- Keeps fine dry sand out of a rover's electronics hatch.
- Datum: hatch centreline, and distance back from the hull's nose. The opening is 154 mm wide, from 18 to 286 mm, with 5 mm corners.
- The 2 mm roof sheet round it falls forward at 20 degrees ahead of 93 mm, is level to 196, and falls rearward at 12 degrees behind that.
- The lid is 170 mm wide, reaches back to 300 mm and stands 2 mm above the roof when latched.
- It slides on from the front, and two ribs under it pass just inside the opening's long edges, with their outer faces 76 mm from the centreline.
- Opened at every battery or board job.
- Two needed a year.

The gap is 2 mm, so 3 mm closed-cell foam is squeezed by a third. That leaves some reserve where the thin lid bows, and closed cells do not let dust through.

The seal is a frame 7 mm wide. Its inner edge follows the opening, clear of the ribs by 1 mm, and its outer edge stays 1 mm inside the lid's sides, so no foam shows or gets rubbed off there.

It is cut flat and laid over the two creases of the roof; soft foam follows bends of 20 and 12 degrees without being shaped. One cut in the middle of the rear run is bonded closed. The frame is glued to the roof, not the lid, because the lid slides along it and would drag a loose gasket into the hatch.

The model, in build123d:

```python
"""Lid gasket, before it is squeezed.

x runs rearward from a point 144.5 mm behind the hull's nose, y across from the hatch centreline, z up from the top of the roof sheet.
The "hull's y" below is the distance back from the nose, and the "shell" is the roof sheet.
"""

import math
from build123d import *

SKIN = 2
BEND_R = 3
ROOF_FROM = 93
ROOF_TO = 196
NOSE_SLOPE, TAIL_SLOPE = 20, 12
HATCH_HALF, HATCH_FROM, HATCH_TO = 77, 18, 286
LID_HALF = 85
GASKET_T = 3


def cos(a):
    return math.cos(math.radians(a))


def tan(a):
    return math.tan(math.radians(a))


def k_factor(radius, thickness):
    return 0.38 if radius <= thickness else 0.43 if radius <= 3 * thickness else 0.5


def allowance(angle, radius, thickness):
    return math.radians(abs(angle)) * (radius + k_factor(radius, thickness) * thickness)


def gain(angle, radius, thickness, outside=False):
    """What a bend adds to the flat, over its legs measured to their sharp corner."""
    return allowance(angle, radius, thickness) - 2 * (radius + thickness * outside) * tan(abs(angle) / 2)


def folded(flat, thickness, bends):
    """A blank folded along lines x = constant: bends are (x, degrees up, inside radius), and x = 0 stays flat."""
    blank, far, solids = flat.faces()[0], 2000, []

    def panel(x0, x1):
        window = Face.make_rect(abs(x1 - x0), far, Plane(((x0 + x1) / 2, 0, 0)))
        return [Solid.extrude(face, (0, 0, thickness)) for face in blank.intersect(window).faces()]

    ends = {}
    for way in (-1, 1):
        ahead = sorted((b for b in bends if b[0] * way > 0), key=lambda b: b[0] * way)
        starts = [x - way * allowance(angle, radius, thickness) / 2 for x, angle, radius in ahead] + [way * far]
        ends[way], place = starts[0], Location()
        for (x, angle, radius), start, following in zip(ahead, starts, starts[1:]):
            length = allowance(angle, radius, thickness)
            centre = Vector(start, 0, thickness + radius if angle > 0 else -radius)
            axis = Axis(centre, (0, -way * math.copysign(1, angle), 0))
            for line in blank.intersect(Edge.make_line((x, -far, 0), (x, far, 0))).edges():
                section = Face.make_rect(line.length, thickness, Plane((start, line.center().Y, thickness / 2), (0, 1, 0), (1, 0, 0)))
                solids.append(Solid.revolve(section, abs(angle), axis).moved(place))
            place = place * Pos(centre) * Rot(0, -way * angle, 0) * Pos(-centre) * Pos(-way * length, 0, 0)
            solids += [s.moved(place) for s in panel(start + way * length, following)]
    base = panel(ends[-1], ends[1])
    return base[0].fuse(*base[1:], *solids, tol=1e-4).clean()


ROOF_MIDDLE = (ROOF_FROM + ROOF_TO) / 2


def along_roof(y, thickness=SKIN, radius=BEND_R, lift=0):
    """Where the hull's y lies in the flat of a sheet that follows the roof, lift above the shell's inside."""
    for crease, slope, way in ((ROOF_FROM, NOSE_SLOPE, -1), (ROOF_TO, TAIL_SLOPE, 1)):
        if (y - crease) * way > 0:
            beyond = abs(y - crease) / cos(slope) + gain(slope, radius, thickness) + 2 * lift * tan(slope / 2)
            return crease - ROOF_MIDDLE + way * beyond
    return y - ROOF_MIDDLE


def roof_bends(thickness=SKIN, radius=BEND_R, lift=0):
    return [(crease - ROOF_MIDDLE + way * (gain(slope, radius, thickness) / 2 + lift * tan(slope / 2)), -slope, radius)
            for crease, slope, way in ((ROOF_FROM, NOSE_SLOPE, -1), (ROOF_TO, TAIL_SLOPE, 1))]


GASKET_BENDS = roof_bends(GASKET_T, BEND_R + SKIN, SKIN)


def gasket_flat():
    u0, u1 = (along_roof(y, GASKET_T, BEND_R + SKIN, SKIN) for y in (HATCH_FROM, HATCH_TO))
    rim = LID_HALF - HATCH_HALF - 1
    with BuildSketch() as flat:
        with Locations(((u0 + u1) / 2, 0)):
            RectangleRounded(u1 - u0 + 2 * rim, 2 * (HATCH_HALF + rim), 5)
            RectangleRounded(u1 - u0, 2 * HATCH_HALF, 5, mode=Mode.SUBTRACT)
        with Locations((u1, 0)):
            Rectangle(4 * rim, 0.3, mode=Mode.SUBTRACT)  # its ends are bonded together at the rear
    return flat.sketch


with BuildPart() as part:
    add(folded(gasket_flat(), GASKET_T, GASKET_BENDS))

result = part.part
```
